This piece joins a cup-carrying fork to the adapter on a robot arm's wrist. The datum is the tool axis; y points down when the fork is level, and x to the right as seen from the cup. Angles run from x toward y.

- Adapter: flat Ø72 face, Ø25 hole right through and free behind, four M4 threads on Ø62 at 45° and its quarter turns. A 3 mm dowel stands out 2.5 mm, 25 mm from the axis at 157.5°.
- Fork: flat root, 28 wide and 12 high, centred on the axis. It has two M5 threads, 11 deep, at x = ±5.25, y = 0, and two holes for 3 mm dowels, 2.8 deep, at x = ±11, y = -2.
- The fork is fitted first, then both go onto the adapter from the front.
- Load: a full cup of 10 N, 157 mm in front of the fork's root.
- Coffee splashes and daily wiping.
- 300 a year.

Two patterns must share one small disc: the fork's screws come from behind and the adapter's from the front. It is turned from 6061-T6 and drilled from both sides.

The disc is Ø72 to match the adapter and 8 mm thick. A Ø24.96 pilot, 2.5 mm high, centres it in the adapter's hole. The four M4 heads are sunk 4.3 mm, so the front is flush.

The cup's moment is 10 N x 157 mm = 1.6 N m. Prying about the root's edge, 6 mm from the screws, it puts about 130 N on each M5. Their heads are sunk 4.5 mm from the pilot's face, with 6 mm of metal under them.

The dowel holes nearly touch those counterbores in plan. They are drilled only 4.1 mm deep from the front, which leaves 1.9 mm between the two levels. Because the dowels lie 2 mm off the middle, the fork fits only one way up.

The model, in build123d:

```python
"""Fork disc."""

import math
from dataclasses import dataclass
from build123d import *

FIT = 0.02  # off the radius of a spigot or a bonded seat
SLIP = 0.03  # a dowel is pressed into one piece; its hole in the other is reamed this much over
LEAD = 0.5  # lead-in chamfer
PITCH = {2: 0.4, 2.5: 0.45, 3: 0.5, 4: 0.7, 5: 0.8, 6: 1, 20: 1.5}
CLEARANCE = {2: 2.4, 2.5: 2.9, 3: 3.4, 4: 4.5, 5: 5.5, 6: 6.6, 8: 9}
COUNTERBORE = {2.5: 5, 3: 6, 4: 8, 5: 9, 6: 10.5}
FLANGE = 8  # from a housing's output end to the face of its output flange
TUBE_WALL = 0.85
TUBE_GLUE = 0.025
LINING = 0.5
ENCODER_T, ENCODER_HUB = 1.5, 3.2
HEAVY_PLUG = (18, 13, 7)
LIGHT_PLUG = (14, 6.8, 4.2)
TIE_T = 1
ANCHOR_H = 1.5
ANCHOR_T = 0.4


class Large:
    """Sizes of the arm's large joints. None of them shapes this disc."""

    name = "Large"
    r, end, port, port_r, blend = 58, -58, 67, 57, 8
    seam, seam_angle = 48, 20  # the slanted face under the cap
    top, cap_wall, cap_edge, cap_flat, cap_bevel = 74, 2.5, 3, 35, 38
    pipes = [(30, 24), (35, 24), (34, -31)]
    button, button_recess = (41, -25), 11
    screw, port_circle, port_screws, port_dowel = 4, 50.5, 12, 15
    flange_r, rim_circle, rim_screws = 56, 52, 12
    # All that follows lies inside
    port_bore, gear_room, sleeve, cap_room = 44, 51, 55, 54
    cap_corner, bevel_corner, boss_root = 1.5, 3, 1.25  # radii inside the cap
    dowel, dowel_in, dowel_out = 4, 4.5, 3.5
    hub_r, radial_angles, radial_length = 40, [a + side for a in range(15, 360, 30) if a % 180 != 15 for side in (-5, 5)], 16
    # Crossed roller bearing and strain wave set, size 25
    gear_size, roller_r, roller, bearing_r, bearing_bore, bearing_w, pilot_r = 25, 29, 5, 42.5, 10, 17, 14
    out_screw, out_circle, out_screws, out_length = 5, 21, 8, 10
    pitch_r, cup, boss_r, boss_t, boss_circle, boss_screw, boss_screws, boss_length = 31.75, 22, 20, 5, 15, 6, 8, 12
    spline_r, spline_w, spline_seat, spline_circle, spline_screws = 42.5, 10, 4, 37.5, 12
    gear_circle, gear_screws, gear_length, gear_sink, gear_turn, unit_length, spline_gap = spline_circle, spline_screws, 50, 7, 0, 40, 0
    case_r, case_lip, o_ring, cord, seal, seal_land = 46.5, 3, 66, 1.5, (47, 52), 49.5
    wave_screw, wave_circle, wave_screws, wave_length, wave_web = 2.5, 12.6, 4, 10, 6
    # Motor, shaft and its bearings
    web_top, stator_r, stack, winding, rim, gap_r, magnet_bore, overhang = 2, 42.5, 13, 5.5, 2.2, 31.5, 25.5, 2
    journal, ball_inner, ball_outer, ball_w, lip = 15, 17, 21, 7, 19
    shaft_bore, bush_seat, neck, flat, tube_d = 10.25, 10.7, 12.5, 11.8, 19
    seat, rear_bearing, preload, plate_top, plate_circle, plate_turn, plate_length = 28, 26, 1, 35.5, 48.5, 40, 10
    # Brake, encoders and board
    brake_t, brake_root, brake_tip, clip_t, clip_groove, clip_lug = 1.52, 23, 27, 1.2, 11.95, 4.4
    clutch, clutch_t, clutch_turns, clutch_r, thrust_t, clutch_floor = 4, 0.5, 4, 18, 0.91, 2
    solenoid, solenoid_at, solenoid_screw, bolt, stroke = (20, 12, 10), 29, 3, (4, 6), 4
    output_ring, output_track, motor_ring = 22.2, 18.4, (24, 28)
    pillar, pillar_screw, pillar_flats, upper_pillar = 15, 3, 5.5, 8
    pillars = [(23, 42), (-37, 30), (-37, -30), (23, -42)]
    board_r, board_flat, board_hole = 52, 38, 12
    port_tie, motor_plug, brake_plug, release_plug = (40.5, 0, 60), (-6, -43, 180), (-38, 14, 60), (31, 11, 270)  # x, y, and the way its wires leave
    axis_angle, tie_at, plug_room, arch = 90, 20, 9, 9  # plug_room: free behind a power plug, to mate it
    harness_plug, wire, lane, lead_r, lead, pipe_length = HEAVY_PLUG, 2.7, 2.8, 38.5, 2, 20
    rated, peak = 105, 157  # 1.4 N m x 100 x 0.75 and the drive's limit of 20 A; the gear bears 140 on average and 204 repeatedly


class Small:
    """Sizes of the arm's small joints. This disc takes only its dowels from them."""

    name = "Small"
    r, end, port, port_r, blend, flat_end = 36.5, -40, 50, 36, 5, 44
    seam, seam_angle = 23, 19
    top, cap_wall, cap_edge = 43, 2, 2
    pipes = [(27, 24), (31, 24), (29, -29)]
    button, button_recess, dimple, screw_pad = (35, -18), 8, (-17, 0), 12
    corner_screws, corner_pad = [(38, 30), (38, -30)], 10.5
    screw, port_circle, port_screws, port_dowel = 3, 32, 10, 54
    flange_r, rim_circle, rim_screws = 35, 32, 12
    # All that follows lies inside
    port_bore, gear_room, sleeve, cap_room, bay = 27.5, 31.5, 35, 33, (40, 44)
    cap_corner, boss_root = 1, 0.8
    dowel, dowel_in, dowel_out = 3, 3.5, 2.5
    hub_r, radial_angles, radial_length = 25, [a for a in range(18, 360, 36) if a % 180 != 54], 10
    # Strain wave set, size 14. Its crossed roller bearing fills the housing: at the forearm's root it takes the elbow's torque as a
    # tilting moment, 145 N m at the peak against a static rating of 10 kN x 22 mm = 220
    gear_size, roller_r, roller, bearing_r, bearing_bore, bearing_w, pilot_r = 14, 22, 4, gear_room, 5.8, 10, 8
    out_screw, out_circle, out_screws, out_length = 3, 12, 8, 10
    pitch_r, cup, boss_r, boss_t, boss_circle, boss_screw, boss_screws, boss_length = 17.8, 18.5, 11.5, 3, 8.5, 3, 8, 8
    spline_r, spline_w, spline_seat, spline_circle, spline_screws = 25, 6, 2.5, 22, 6
    gear_circle, gear_screws, gear_length, gear_sink, gear_turn, unit_length, spline_gap = 28, 12, 35, 3.2, 15, 12, 0.1
    case_r, o_ring, cord, seal, seal_land = 31.45, 37, 1, (31.75, 34.5), 34.2
    wave_screw, wave_circle, wave_screws, wave_length, wave_web = 2, 8, 4, 8, 4
    # Motor, shaft and its bearings
    web_top, stator_r, stack, winding, rim, gap_r, magnet_bore, overhang = 2, 25, 8, 4, 1.6, 17.5, 13, 1
    journal, ball_inner, ball_outer, ball_w, lip = 10, 11.3, 13.5, 4, 12.2
    shaft_bore, bush_seat, neck, flat, tube_d = 6, 6.4, 8, 7.5, 11
    seat, rear_bearing, preload, plate_top, plate_circle, plate_turn, plate_length = 11.5, 16.7, 0.8, 22.5, 29, 0, 12
    # Brake, encoders and board
    brake_t, brake_root, brake_tip, clip_t, clip_groove, clip_lug = 1.21, 15.5, 18.5, 1, 7.6, 3.7
    clutch, clutch_t, clutch_turns, clutch_r, thrust_t, clutch_floor = 1.2, 0.2, 3, 11.3, 0.61, 1.5
    solenoid, solenoid_at, solenoid_screw, bolt, stroke = (12, 10, 7), 20, 2, (3, 5), 3
    output_ring, output_track, motor_ring = 14.5, 11.2, (16, 19)
    pillar, pillar_screw, pillar_flats = 10, 2.5, 5
    pillars = [(-29.5, 0), (14.5, 25), (14.5, -25)]
    board_r, board_flat, board_hole = 32.5, 27, 8
    port_tie, motor_plug, brake_plug, release_plug, tool_plug = (31, 0, 0), (-5, -25.5, 180), (-22, 13, 60), (25, -10, 0), (26, 13.2, 0)
    axis_angle, tie_at, plug_room, arch = 120, 10, 6, 3.7
    harness_plug, wire, lane, lead_r, lead, pipe_length = LIGHT_PLUG, 1.7, 2, 25, 1.4, 6
    rated, peak = 11, 28  # the gear's largest average and repeated peak; the motor gives 0.25 N m x 100 x 0.75


for s in (Large, Small):  # levels along the axis
    s.face = s.end - FLANGE
    s.bearing_low = s.end + 1
    s.cup_low = s.bearing_low + s.bearing_w
    s.spline_low = s.cup_low + s.cup
    s.web_low = s.spline_low + s.spline_w
    s.floor = s.web_low - s.spline_seat
    s.shaft_low = s.spline_low + s.wave_web
    s.front_bearing = s.web_top - s.ball_w
    s.stack_low = s.web_top + 1 + s.winding
    s.magnet_low, s.magnet_high = s.stack_low - s.overhang, s.stack_low + s.stack + s.overhang
    s.winding_top = s.stack_low + s.stack + s.winding
    s.winding_r = (s.stator_r - s.rim + s.gap_r + 1.3) / 2
    s.neck_low = s.rear_bearing + s.ball_w + 0.8
    s.thrust_low = s.neck_low + s.clutch
    s.brake_low = s.thrust_low + s.thrust_t + LINING
    s.clutch_top = s.brake_low + s.brake_t + LINING
    s.clip_low = s.clutch_top + s.clutch_floor
    s.hub_step = s.clip_low + s.clutch_floor
    s.board_low = s.plate_top + s.pillar
    s.encoder_top = s.board_low - 1.4
    s.shaft_high = s.encoder_top - ENCODER_T - 0.3
    s.tube_low, s.tube_high = s.face + 1, s.encoder_top + ENCODER_HUB
    s.tube_bore, s.tube_seat = s.tube_d - 2 * TUBE_WALL, s.tube_d + 2 * TUBE_GLUE
    s.hub_dowels, s.ledge_bore, s.ledge = s.hub_r - 6, s.hub_r - 11, s.dowel_out + 2
    s.slot_w, s.slot_depth = s.dowel + 2 * FIT, s.dowel_out + 0.3
    s.ear = s.solenoid[1] / 2 + s.solenoid_screw + 0.5
    s.bundle, s.tie_high = 3 * s.lane, ANCHOR_H + s.lane / 2
    s.bridge = s.bundle + 2 * (TIE_T + 2 * ANCHOR_T)
ADAPTER_R = 36
FORK_DISC = 8
DISC_CIRCLE = 31
ISO_CIRCLE = 25
ISO_TURN = 22.5  # the first of the adapter's own four screws on this circle; its dowel stands 135 degrees on, midway between two of them
FORK_SCREWS, FORK_DOWELS, FORK_DOWEL_RISE = 10.5, 22, 2  # apart; the dowels lie off the middle, so the fork fits one way
FORK_PILOT, FORK_PILOT_R = 2.5, 12.5  # of the fork disc in the adapter
FORK_SINK = 4.5  # the seats of the fork's screws lie above the ends of its dowel holes
UP = (Align.CENTER, Align.CENTER, Align.MIN)
DOWN = (Align.CENTER, Align.CENTER, Align.MAX)
FLIP = Rot(X=180)


def polar(r, angle):
    return r * math.cos(math.radians(angle)), r * math.sin(math.radians(angle))


def chamfered(corners):
    """The points of an outline; a corner (r, z, c) is broken by a chamfer c."""
    points = []
    for before, corner, after in zip(corners[-1:] + corners[:-1], corners, corners[1:] + corners[:1]):
        if len(corner) == 2:
            points.append(corner)
            continue
        for other in (before, after):
            share = corner[2] / math.dist(corner[:2], other[:2])
            points.append((corner[0] + (other[0] - corner[0]) * share, corner[1] + (other[1] - corner[1]) * share))
    return points


def half_section(corners):
    """The sketch that a round piece is revolved from."""
    with BuildSketch(Plane.XZ) as section:
        with BuildLine():
            Polyline(*chamfered(corners), close=True)
        make_face()
    return section.sketch


@dataclass
class Holes:
    """Like holes. Each place lies in a mouth, with its z out of the metal."""

    name: str
    places: list
    d: float
    depth: float
    kind: str = "drill"  # or "tap", "ream"
    through: bool = False
    sink: tuple = None  # counterbore: diameter, depth
    flute: float = 0  # how far the counterbore runs on above the mouth
    cone: float = 0  # diameter of a countersink of 90 degrees

    @property
    def pilot(self):
        return {"drill": self.d, "tap": self.d - PITCH.get(self.d, 0), "ream": round(self.d - 0.2, 1)}[self.kind]

    @property
    def pilot_depth(self):
        return self.depth if self.through else self.depth + {"drill": 0, "tap": 2 * PITCH.get(self.d, 0), "ream": 0.6}[self.kind]

    @property
    def seats(self):
        """Where the screws' heads bear."""
        return [place * Pos(Z=-self.sink[1] if self.sink else 0) for place in self.places]


def around(r, z, count, start=0, down=False):
    return [Pos(*polar(r, start + 360 * k / count), z) * (FLIP if down else Pos()) for k in range(count)]


def screw_holes(name, places, size, depth, sunk=0, flute=0):
    return Holes(name, places, CLEARANCE[size], depth, through=True, sink=(COUNTERBORE[size], sunk) if sunk else None, flute=flute)


def named(*patterns):
    return {holes.name: holes for holes in patterns}


def drill(patterns):
    """Cuts hole patterns into the piece that is being built."""
    for holes in patterns.values():
        with Locations(*holes.places):
            Cylinder(holes.d / 2, holes.depth, align=DOWN, mode=Mode.SUBTRACT)
            if holes.pilot_depth > holes.depth:
                Cylinder(holes.pilot / 2, holes.pilot_depth, align=DOWN, mode=Mode.SUBTRACT)
        if holes.sink:
            with Locations(*holes.seats):
                Cylinder(holes.sink[0] / 2, holes.sink[1] + holes.flute, align=UP, mode=Mode.SUBTRACT)
        if holes.cone:
            with Locations(*holes.places):
                Cone(holes.d / 2, holes.cone / 2, (holes.cone - holes.d) / 2, align=DOWN, mode=Mode.SUBTRACT)


def fork_disc_outline():
    pilot, top = FORK_PILOT_R - FIT, FORK_DISC + FORK_PILOT
    return [(0, 0), (ADAPTER_R, 0, LEAD), (ADAPTER_R, FORK_DISC, LEAD), (pilot, FORK_DISC), (pilot, top, LEAD), (0, top)]


def fork_disc_holes():
    return named(
        screw_holes("disc", around(DISC_CIRCLE, 0, 4, 45, down=True), 4, FORK_DISC, 4.3),
        screw_holes("fork", around(FORK_SCREWS / 2, FORK_DISC + FORK_PILOT, 2), 5, FORK_DISC + FORK_PILOT, FORK_SINK),
        Holes("disc dowel", around(ISO_CIRCLE, FORK_DISC, 1, ISO_TURN + 135), Small.dowel + SLIP, Small.dowel_out + 0.3, "ream"),
        Holes("fork dowels", [Pos(side * FORK_DOWELS / 2, -FORK_DOWEL_RISE) * FLIP for side in (1, -1)], Small.dowel, Small.dowel_in, "ream"))


with BuildPart() as disc:
    revolve(half_section(fork_disc_outline()), Axis.Z)
    drill(fork_disc_holes())

result = disc.part
```
